A vibrating sieve's moving carrier hangs on three upright rods. At the foot of each rod a lug joins the rod's rubber mount to a flat steel upright. Datum: the rod's axis, and the lower face of the mount, z = 0.

- The mount is two rubber halves, squeezed against faces 40 mm apart. Each has a 42 mm flange and a 32 mm spigot, 10 mm long, that enters the lug. The rubber needs room to bulge.
- Above the upper half lies a 44 mm washer, which must stay free as the rod tilts by 1.4°.
- The upright's face is 57 mm from the rod's axis and 60 mm wide. M12 bolts come through it at z = 28 and 72 and reach 20 mm beyond.
- Steady load is 300 N: the upright presses the lug down and the mount holds it up. It shakes continuously at 1,400 rpm.
- A motor stands 77 mm inward from the rod's axis, and the lug swings by up to 10 mm.
- 450 a year.

The mount pushes up 57 mm away from the upright, so the lug is a bracket with a tall back. Its upstand reaches z = 92, above the upper bolt. Tipping about that upper edge, 300 N pulls the lower bolt with at most 300 × 57 / 64 = 270 N, little for an M12.

Grey iron, sand cast, gives the thick eye and the back in one piece. The eye is 68 mm across and runs straight into a back 76 mm wide. That leaves 43 mm to the motor.

Three faces are machined: the underside, the back, and an upper seat 52 mm across, sunk 2 mm. They set the 40 mm grip and give the 42 mm rubber flange 5 mm all round to bulge. The bore is 32 mm. The upstand begins 34 mm from the rod's axis, 12 mm clear of the washer. Both bolts screw into threads in the iron, and the lug is painted.

The part in FreeCAD (millimetres):

```python
"""Lug."""

import math

import FreeCAD as App
import Part
from FreeCAD import Vector

cast_wall = 10
stock = 2
frame_h = 40
rod_r = 165
bush_bore = 32
bush_seat_d = 52
bush_grip = frame_h
lug_z, lug_d, lug_w, lug_h, lug_bolt_zs = 134, 68, 76, 92, (162, 206)
upright_r = 222
arm_bolt_d = 12

X = Vector(1, 0, 0)
Z = Vector(0, 0, 1)


def drafted_boss(back, z, height, draft):
    # direction in which the flanks touch the round end
    corner_x, corner_y = back - 2 * cast_wall, lug_w / 2
    touch = math.atan2(corner_y, corner_x) + math.acos(
        lug_d / 2 / math.hypot(corner_x, corner_y)
    )

    def outline(inset, z):
        r = lug_d / 2 - inset
        w = lug_w / 2 - inset
        half = [
            (r * math.cos(touch), r * math.sin(touch)),
            ((r - w * math.sin(touch)) / math.cos(touch), w),
            (back - inset, w),
        ]
        points = [Vector(x, y, z) for x, y in half]
        points += [Vector(x, -y, z) for x, y in reversed(half)]
        arc = Part.Arc(points[-1], Vector(-r, 0, z), points[0]).toShape()
        edges = [Part.makeLine(p, q) for p, q in zip(points, points[1:])]
        return points, Part.Face(Part.Wire(edges + [arc]))

    low, bottom_face = outline(0, z)
    high, top_face = outline(height * math.tan(math.radians(draft)), z + height)
    faces = [bottom_face, top_face]
    for i in range(len(low) - 1):
        faces.append(
            Part.Face(
                Part.makePolygon([low[i], low[i + 1], high[i + 1], high[i], low[i]])
            )
        )
    round_end = Part.makeLine(low[0], high[0]).revolve(
        Vector(0, 0, 0), Z, 360 - 2 * math.degrees(touch)
    )
    faces.append(round_end)
    return Part.makeSolid(Part.makeShell(faces))


def rounded_rect(x, z, length, width, r):
    dx, dy = length / 2 - r, width / 2 - r
    arcs = [
        Part.makeCircle(r, Vector(x + sx * dx, sy * dy, z), Z, a, a + 90)
        for sx, sy, a in ((1, 1, 0), (-1, 1, 90), (-1, -1, 180), (1, -1, 270))
    ]
    edges = []
    for arc, following in zip(arcs, arcs[1:] + arcs[:1]):
        edges.append(arc)
        edges.append(
            Part.makeLine(arc.Vertexes[-1].Point, following.Vertexes[0].Point)
        )
    return Part.Wire(edges)


def lug_casting():
    back = upright_r - rod_r + 3 * stock
    top = bush_grip + stock
    boss = drafted_boss(back, -stock, bush_grip + 2 * stock, 1)
    foot = rounded_rect(back - 16, top, 26, lug_w - 12, 4)
    head = rounded_rect(back - 16 + 0.5, lug_h, 23, lug_w - 14, 4)
    pad = Part.makeLoft([foot, head], True)
    casting = boss.fuse(pad)
    # the foot of the pad, where it stands on the boss
    pad_foot = App.BoundBox(
        back - 30, -lug_w / 2 + 5, top - 1,
        back - 2, lug_w / 2 - 5, top + 1,
    )
    edges = [e for e in casting.Edges if pad_foot.isInside(e.BoundBox)]
    return casting.makeFillet(2.1, edges)


# everything above the bottom face and inside the back face
machined = Part.makeBox(200, 200, 200, Vector(upright_r - rod_r - 200, -100, 0))

holes = [
    Part.makeCylinder(bush_bore / 2, bush_grip + 2 * stock, Vector(0, 0, -stock)),
    Part.makeCylinder(bush_seat_d / 2, stock, Vector(0, 0, bush_grip)),
]
for z in lug_bolt_zs:
    holes.append(
        Part.makeCylinder(
            arm_bolt_d / 2, 28, Vector(upright_r - rod_r, 0, z - lug_z), -X
        )
    )

result = lug_casting().common(machined)
for hole in holes:
    result = result.cut(hole)

Part.show(result)
```
